Please design the panel that closes the top of our robotic mower and carries its controls. It lies on a sealed deck that slopes 7.5° down toward the front. Measure x forward from above the drive axle and y to the left, both in the panel's plane.

- Deck: 15 mm below the panel's top. Screws come up through it at (30, ±75), (150, ±100), (170, 0), (222, 30) and (222, 116).
- Body opening: 312 mm wide, ending at x 397. Behind x −25 a hand needs room.
- Sensor head: upright, radius 118, with its axis through the panel's top at (274, −92.5) and its front left quarter squared.
- Stop button: 42 × 70 at (222, 73), moving 4 mm.
- Display window: 44 × 68 × 2 at (272, 73).
- Four keys: 14 × 15, 18 mm apart, in a row across at x 309, centred on y 73. Their board lies 14 mm below the top.

The deck is open under display and keys, so rain must not get in there. Sun, hail and leaning hands are normal. We need 40,000 a year.

The panel must be tough, stay in shape over 400 mm, and hold several openings in line. I mould it in a UV-stabilised PC, as plain PC turns brittle in the sun. It is 2.5 mm thick, with a bevelled rim that stiffens the edge and stays inside the body's opening.

The controls lie in a recess 5 mm deep. The window drops into a 2 mm seat and ends flush with the recess. Keys and button get 0.3 mm of clearance all round.

Under the display and keys a closed wall, 2 mm thick, runs down to the deck. Bonded there, it keeps the water that runs over the deck out of the deck's opening. Against rain from above, the window is bonded into its seat all round, and the key board squeezes the skirt of the one-piece silicone keypad by 0.7 mm against the panel's underside, round all four keys. Four bosses hold the key board at the 14 mm that the keypad needs.

Seven bosses stand on the deck and take its screws from below, so no screw shows on top. The two beside the stop button also locate what lies under it. The cut-out follows the sensor head with about 1 mm of gap, so the two can be fitted separately.

The model, in build123d:

```python
"""Top panel."""

import math
from itertools import accumulate
from build123d import *

def polar(radius, angle, centre=(0, 0)):
    return centre[0] + radius * math.cos(math.radians(angle)), centre[1] + radius * math.sin(math.radians(angle))


def lean(height, draft):
    """How far a drafted wall leans over its height."""
    return abs(height) * math.tan(math.radians(draft))


def both(places):
    """The places and their mirror images on the other side of the mower."""
    return [(x, side * y, *rest) for x, y, *rest in places for side in (1, -1)]


def rect(x0, x1, y0, y1, r=0):
    return [(x0, y0, r), (x1, y0, r), (x1, y1, r), (x0, y1, r)]


def panel(at, length, width, r=0):
    return rect(at[0] - length / 2, at[0] + length / 2, at[1] - width / 2, at[1] + width / 2, r)


COVER = 2.5
DRAFT, FINE = 1.5, 0.6  # degrees on walls; on ribs, bosses and bores
BOSS_S = 6.4
PILOT_S = 2.3
TURRET = (271.5, -92.5)
TURRET_R = 118.0
PANEL_TILT, PANEL_Z = 7.5, 288.2
PANEL = Pos(0, 0, PANEL_Z) * Rot(0, PANEL_TILT, 0)
PANEL_CROWN = [(354, 0), (353, 48), (348, 82), (337, 108), (318, 124), (292, 133), (250, 138), (195, 139), (138, 136), (75, 127), (36, 116), (11, 98), (0, 60), (-3, 0)]
PANEL_FOOT = [(393.5, 0), (391, 55), (382, 96), (363, 124.5), (336, 141), (301, 149), (253, 153), (195, 153), (138, 150), (72, 138), (28, 127), (0, 107), (-12, 64), (-15, 0)]
PANEL_BEVEL, PANEL_RIM, PANEL_SEAT = -10.5, -12.5, -15.0
RECESS, RECESS_TOP, RECESS_FLOOR = -5.0, rect(90, 450, -260, 135, 52), rect(114, 450, -260, 123, 50)
CONSOLE_Y = 73
STOP_X = 222
STOP_L = 42
STOP_W = 70
STOP_R = 8
STOP_POSTS = [(STOP_X, CONSOLE_Y + side * 43) for side in (1, -1)]
DISPLAY_X, DISPLAY_L, DISPLAY_W, DISPLAY_SEEN, WINDOW_T = 272, 44, 68, (38, 50), 2
KEY_X = 309
KEY_PITCH = 18
KEY_L = 14
KEY_W = 15
KEYS = [(KEY_X, CONSOLE_Y + (k - 1.5) * KEY_PITCH) for k in range(4)]
KEY_SCREWS = [(KEY_X + x, CONSOLE_Y + y) for x, y in both([(14.5, 22), (-13.5, 37.5)])]
KEY_BOARD_TOP = -14.0
DIMPLE = panel((343, 53), 13, 26, 3)
WELL = [(249.5, 29.5, 5), (332, 29.5, 5), (332, 108, 5), (316, 122, 5), (249.5, 122, 5)]  # sealed room under the display and the keys
PANEL_POSTS = [*both([(30, 75), (150, 100)]), (170, 0), *STOP_POSTS]


def outline(corners, z=0.0, grow=0.0):
    """A closed wire through corners (x, y, radius), counter-clockwise, moved outward by grow."""
    spots, bends = [Vector(c[0], c[1], z) for c in corners], []
    for k, spot in enumerate(spots):
        a, b = (spot - spots[k - 1]).normalized(), (spots[(k + 1) % len(spots)] - spot).normalized()
        turn = math.atan2(a.cross(b).Z, a.dot(b))
        out = Vector(a.Y + b.Y, -a.X - b.X) / (1 + a.dot(b))
        spot += out * grow
        r = max(corners[k][2] + math.copysign(1, turn) * grow, 0.3) if len(corners[k]) > 2 and corners[k][2] else 0
        back = r * math.tan(abs(turn) / 2)
        bends.append((spot - a * back, spot + (b - a).normalized() * r * (1 / math.cos(turn / 2) - 1), spot + b * back, r))
    edges = []
    for (start, middle, end, r), after in zip(bends, bends[1:] + bends[:1]):
        edges += [Edge.make_three_point_arc(start, middle, end)] if r else []
        edges.append(Edge.make_line(end, after[0]))
    return Wire(edges)


def blend(*wires):
    """A solid with straight flanks through the wires."""
    return Solid.make_loft(list(wires), ruled=True)


def moved(points, grow, closed=False):
    """Points of a counter-clockwise curve in a plane, moved outward by grow."""
    spots = [Vector(*p) for p in points]
    before, after = (spots[-1:] + spots[:-1], spots[1:] + spots[:1]) if closed else (spots[:1] + spots[:-1], spots[1:] + spots[-1:])
    ways = [sum((v.normalized() for v in (p - a, b - p) if v.length), Vector()).normalized() for a, p, b in zip(before, spots, after)]
    return [(p.X + t.Y * grow, p.Y - t.X * grow) for p, t in zip(spots, ways)]


def curve(points, z, grow=0.0, closed=False, like=None):
    """A spline through the points at height z, paced as the curve that it is like."""
    like = like or points
    marks = [0, *accumulate(math.dist(a, b) for a, b in zip(like, like[1:] + like[:closed]))]
    return Edge.make_spline([(x, y, z) for x, y in moved(points, grow, closed)], periodic=closed, parameters=marks)


def pad(corners, z0, z1, draft=0.0, grow=0.0):
    """The outline extruded from z0 to z1; with draft it narrows toward z1."""
    if not draft:
        return Solid.extrude(Face(outline(corners, z0, grow)), (0, 0, z1 - z0))
    return blend(outline(corners, z0, grow), outline(corners, z1, grow - lean(z1 - z0, draft)))


def rod(d, z0, z1, at=(0, 0), draft=0.0):
    """A round pad or hole of diameter d at z0; with draft it narrows toward z1."""
    plane = Plane((at[0], at[1], z0), x_dir=(1, 0, 0), z_dir=(0, 0, z1 - z0))
    if not draft:
        return Solid.make_cylinder(d / 2, abs(z1 - z0), plane)
    return Solid.make_cone(d / 2, d / 2 - lean(z1 - z0, draft), abs(z1 - z0), plane)


def post(d, tip, root, at=(0, 0), draft=FINE):
    """A boss of diameter d at its tip, which widens toward its root."""
    return rod(d, tip, root, at, -draft)


def pilot(d, mouth, floor, at=(0, 0)):
    """A cored hole for a thread-forming screw, of diameter d halfway down."""
    return rod(d + lean(floor - mouth, FINE), mouth, floor, at, FINE)


def cut(*tools):
    add(list(tools), mode=Mode.SUBTRACT)


def band_wire(z, grow=0.0):
    """The sensor band from above: a circle with its front left quarter squared off."""
    x, y, r, corner = *TURRET, TURRET_R + grow, max(6 + grow, 1)
    bend = Edge.make_three_point_arc(*((*polar(corner, a, (x + r - corner, y + r - corner)), z) for a in (0, 45, 90)))
    back = Edge.make_three_point_arc(*((*polar(r, a, TURRET), z) for a in (90, 225, 360)))
    return Wire([bend, Edge.make_line(bend @ 1, back @ 0), back, Edge.make_line(back @ 1, bend @ 0)])


whole = lambda half: half + [(x, -y) for x, y in half[-2:0:-1]]
foot, crown = whole(PANEL_FOOT), whole(PANEL_CROWN)
ring = lambda points, z, grow: Wire([curve(points, z, grow, True, foot)])
dip = lambda drop, grow: blend(outline(RECESS_FLOOR, RECESS - drop, grow), outline(RECESS_TOP, 0.2 - drop, grow), outline(RECESS_TOP, 3, grow + 0.5))
ledge, face = RECESS - WINDOW_T, RECESS - COVER
with BuildPart() as part:
    add(blend(ring(foot, PANEL_RIM, 0.1), ring(foot, PANEL_BEVEL, 0), ring(crown, 0, 0)) - dip(0, 0))
    cut(blend(ring(foot, PANEL_BEVEL - COVER, -1.2), ring(crown, -COVER, -1.2)) - dip(COVER, 0.6))
    cut(PANEL.inverse() * blend(band_wire(215, 1.3), band_wire(280, 0.7)))
    add(pad(WELL, PANEL_SEAT, face + 0.8, -FINE, 1) - pad(WELL, PANEL_SEAT - 1, face + 1, FINE, -1))
    add([pad(panel((DISPLAY_X, CONSOLE_Y), DISPLAY_L, DISPLAY_W, 6), ledge - 2, face + 0.5, -DRAFT, 1.6), pad(DIMPLE, face - 2, face + 0.5, -DRAFT, 2)])
    add([post(BOSS_S, KEY_BOARD_TOP, face + 0.5, at) for at in KEY_SCREWS])
    add([post(BOSS_S, PANEL_SEAT, (RECESS if x > RECESS_FLOOR[0][0] else 0) - 2, (x, y)) for x, y in PANEL_POSTS])
    cut(*[pilot(PILOT_S, PANEL_SEAT - 1, RECESS - 1.6, at) for at in KEY_SCREWS],
        *[pilot(PILOT_S, PANEL_SEAT - 1, (RECESS if x > RECESS_FLOOR[0][0] else 0) - 1.6, (x, y)) for x, y in PANEL_POSTS])
    cut(pad(panel((DISPLAY_X, CONSOLE_Y), DISPLAY_L, DISPLAY_W, 6), ledge, 0, -DRAFT, 0.1), pad(DIMPLE, RECESS - 2, 0, -10))
    cut(pad(panel((DISPLAY_X, CONSOLE_Y), *DISPLAY_SEEN, 1), -12, 0), pad(panel((STOP_X, CONSOLE_Y), STOP_L, STOP_W, STOP_R), -9, 0, grow=0.3),
        *[pad(panel(at, KEY_L, KEY_W, 3), -9, 0, grow=0.3) for at in KEYS])

result = part.part
```
